When the arm of our roundness tester closes, something on its pivot shaft must cover a proximity sensor and push in a shock absorber. That is this part's job.

Measure from the pivot's axis, with the arm closed. The shaft offers an upright flat 15 mm behind the axis, reaching from axis height to 19 mm below. It has two M4 threads, 10 mm deep, 4 and 13 mm below the axis and 8 mm left of the carriage's side. In front of that flat the shaft's nose hangs down to 20 mm below the axis. Sensor and absorber come from behind, on level axes 42 and 60 mm below the pivot. The sensor has an 8 mm face and detects steel at up to 1.5 mm. The absorber's button is 6.5 mm across and works over the last 6° of swing, where it should be pushed squarely.

Both axes lie 8 mm left of the carriage's side. Screw heads on the arm leave 17 mm of room beside the carriage.

A dropped arm brings 1.8 J, taken over 6 mm. Copper dust, light oil, 800,000 closings a year. Quantity: 60 a year.

The seat is 15 mm behind the pivot, but a face that pushes squarely should point at the pivot. So the lever is cranked: 8 mm thick down the seat, forward under the shaft's nose, then down again.

- **Crank:** its step starts 23 mm below the axis, which clears the nose even with a 3.5 mm inner corner.
- **Leg:** its rear face points at the pivot and leans 3° with the arm closed. Over 6° of braking it therefore stands upright in mid-stroke, and the absorber's rod sees hardly any side load. It ends 66 mm down, past the whole button.
- **Width:** 12 mm covers the sensor's face and leaves 2 mm to the carriage.
- **Strength:** 1.8 J / 6 mm is 300 N on average. Where the lever leaves its seat, 300 × 41 mm = 12 N m gives 97 MPa.

C45 bears that for many cycles, and the sensor keeps its full range on steel, which it would lose on aluminium. The lever is milled, nickel-plated and held by two M4 screws.

CAD program (FreeCAD, mm):

```python
"""Arm lever. Cranked forward under the shaft's nose. Origin on the pivot's axis, in its middle; x is level with the arm down."""

import math
import FreeCAD as App
import Part
from FreeCAD import Vector

LEFT = Vector(-1, 0, 0)
CLEARANCE = {3: 3.4, 4: 4.5, 5: 5.5, 6: 6.6, 8: 9}
HUB_BOSS_D = 30
LEVER_W = 12
LEVER_T = 8
LEVER_TOP, LEVER_KNEE, LEVER_DROP, LEVER_FILLET = 2, 23, 66, 3.5
LEVER_LEAN = 3  # its leg points at the pivot, and stands square to the shock absorber in mid-stroke
LEVER_SCREW_DROPS = (4, 13)


def bore(shape, points, face, d, depth):
    """Flat-bottomed or through holes in the face that looks along face."""
    return shape.cut([Part.makeCylinder(d / 2, depth, p, -face) for p in points])


def lever_face(drop):
    """How far behind the pivot the leg's rear face lies, with the arm down."""
    return drop * math.tan(math.radians(LEVER_LEAN))


flank, heel = -HUB_BOSS_D / 2, LEVER_KNEE + LEVER_T
front = [(flank, LEVER_TOP), (flank, -LEVER_KNEE), *[(LEVER_T - lever_face(drop), -drop) for drop in (LEVER_KNEE, LEVER_DROP)]]
rear = [(flank - LEVER_T, LEVER_TOP), (flank - LEVER_T, -heel), *[(-lever_face(drop), -drop) for drop in (heel, LEVER_DROP)]]

outline = [Vector(x, y, -LEVER_W / 2) for x, y in [*rear, *reversed(front)]]
lever = Part.Face(Part.makePolygon(outline + outline[:1])).extrude(Vector(0, 0, LEVER_W))
for corners, radius in (((front[1], rear[2]), LEVER_FILLET), ((front[2], rear[1]), LEVER_FILLET + LEVER_T)):
    edges = [e for e in lever.Edges if any(e.CenterOfMass.distanceToPoint(Vector(x, y, 0)) < 0.001 for x, y in corners)]
    lever = lever.makeFillet(radius, edges)
lever = bore(lever, [Vector(flank - LEVER_T, -drop, 0) for drop in LEVER_SCREW_DROPS], LEFT, CLEARANCE[4], LEVER_T)

result = lever
Part.show(result)
```
